Thirty-five of these, hinged end to end, make one track of a small indoor vehicle; 700 are needed a year. The hinge axes are 10.8 mm apart. The hinge pin is steel, 1.2 mm across and 16 mm long, with a knurl of 1.35 mm over 3 mm at one end, and owners must be able to take it out to change a single link. The track bends 32.7 degrees at each hinge round wheels with a rim 33.7 mm across and 4.8 mm wide. Their eleven teeth are 3.1 mm high, and taper from 3.3 mm along by 4.8 mm across at the root to 2 by 2.3 mm at the tip; they both drive the track and keep it in line. The hull's side is 16.7 mm from the track's middle. A stalled motor pulls with 6.3 N, and a wheel can press a link to the floor with 33 N.

The wheel's tooth needs a hole and the hinge needs room beside it, so the link is a flat bar with a central window, a 6.6 mm tongue at one end and a 16 mm fork at the other. PETG stands the flexing and knocks. It prints flat and solid, which keeps the pull along the layers.

At 3 mm thick, the link lies flat on the rim and leaves 0.75 mm of plastic above and below the hole in the tongue. Less the chamfers at its mouths, that section totals 9.7 mm², so 6.3 N is under 1 MPa. The window, 3.8 x 5.4 mm, clears the tooth's root by 0.3 mm each side across the track and 0.25 mm along it. It sits 0.3 mm nearer the tongue than the middle, which leaves a 1.2 mm bridge at the fork where a central window would leave 0.9.

The pin runs free in a 1.5 mm hole in the tongue, set 0.15 mm off centre so that a taut track keeps its pitch. The fork's holes are 1.25 mm, and the knurl is melted into one cheek. Heat frees it again.

The model, in CadQuery:

```python
"""Track link. The tongue's pin is the y axis, the fork's lies a pitch along x."""

import cadquery as cq

LEAD_IN = 0.3
PITCH = 10.8
LINK_W, LINK_T, BAR_L = 21.5, 3, 5.6
FORK_W, TONGUE_W, HINGE_PLAY = 16, 6.6, 0.3
WINDOW_L, WINDOW_W, WINDOW_X = 3.8, 5.4, 5.1  # its middle from the tongue's pin
PIN_D = 1.2
PIN_HOLE = 1.25
PIN_RUN = 1.5  # hole in the tongue, off centre by its play so that a taut track has the wheels' pitch

bar = cq.Workplane("XY").box(BAR_L, LINK_W, LINK_T).translate((PITCH / 2, 0, 0))

tongue = (
    cq.Workplane("XZ")
    .moveTo(PITCH / 4, 0)
    .slot2D(PITCH / 2 + LINK_T, LINK_T)
    .moveTo((PIN_RUN - PIN_D) / 2, 0)
    .circle(PIN_RUN / 2)
    .extrude(TONGUE_W / 2, both=True)
)

fork = (
    cq.Workplane("XZ")
    .moveTo(PITCH * 3 / 4, 0)
    .slot2D(PITCH / 2 + LINK_T, LINK_T)
    .moveTo(PITCH, 0)
    .circle(PIN_HOLE / 2)
    .extrude(FORK_W / 2, both=True)
)

gap = (
    cq.Workplane("XY")
    .box(PITCH - BAR_L, TONGUE_W + 2 * HINGE_PLAY, LINK_T)
    .translate((PITCH, 0, 0))
)
window = cq.Workplane("XY").box(WINDOW_L, WINDOW_W, LINK_T).translate((WINDOW_X, 0, 0))

link = bar.union(tongue).union(fork).cut(gap).cut(window)
link = (
    link.edges("%CIRCLE")
    .filter(lambda edge: edge.IsClosed())
    .chamfer(LEAD_IN)  # mouths of the pin holes
)

result = link
```
